Thick soap slices turn when our 10 mm wide pusher finger shoves them, because their middle lies beside it. Design a removable piece that widens the finger for slices of 26 to 40 mm.

Work from the finger's tip, its lower edge and its front face. The finger is 59 mm high, and 41 mm of its length is free, from the tip back to the carrier that drives it. It has M4 threads right through its 10 mm thickness, 32 mm from the tip, at 10 and 30 mm up. The blade runs close behind the finger, so no screw may come through.

The blade's cutting face is 12 mm behind the front face. The stop stands one slice thickness in front of that cutting face, and the pad passes behind it. The pusher stalls at 241 N. The operator fits the pad with a hex key; hands and soap are wet.

The thinnest slice that uses the pad decides its thickness. At 26 mm the stop stands 14 mm in front of the finger, so a 12 mm pad passes it with 2 mm to spare. Finger and pad together then touch the slice from 2 to 24 mm off the blade's face. That takes in the middle of a 26 mm slice, at 13 mm, and of a 40 mm one, at 20.

The pad fills the finger's free face, 41 x 59 mm. Its rear end butts on the carrier, so the push goes straight through and the screws only hold it in place.

Two counterbores, 4.5 mm deep, sink the heads where the pad passes the stop. A 16 mm screw then reaches 8.5 mm into the 10 mm finger and doesn't come through.

It is milled from 6061-T6 bar and anodised against the soap.

CAD program (CadQuery, mm):

```python
"""Finger pad. Lies on the face that meets the finger; its end at x = 0 butts on the shoe, the carrier that drives the finger."""

import cadquery as cq

CLEARANCE = {3: 3.4, 4: 4.5, 6: 6.6, 8: 9}
COUNTERBORE = {4: (8, 4.5), 6: (11, 6.5)}  # diameter, depth
EDGE = 0.5  # chamfer round the faces of milled plates
SHOE_H = 59
SHOE_T = 15
FINGER_L = 56
PAD_L, PAD_T = FINGER_L - SHOE_T, 12  # for slices of 26 and more the pad goes on the finger's front, against the shoe, and pushes them at their middle
PAD_SCREWS = [(PAD_L - 9, up) for up in (10, 30)]  # from the finger's tip and its lower edge

PAD_SUNK = [(PAD_L - back, up) for back, up in PAD_SCREWS]

pad = (
    cq.Workplane("XY")
    .box(PAD_L, SHOE_H, PAD_T, centered=False)
    .faces("<Z or >Z")
    .edges()
    .chamfer(EDGE)
    .faces(">Z")
    .workplane(origin=(0, 0, PAD_T))
    .pushPoints(PAD_SUNK)
    .cboreHole(CLEARANCE[4], *COUNTERBORE[4])
)

result = pad
```
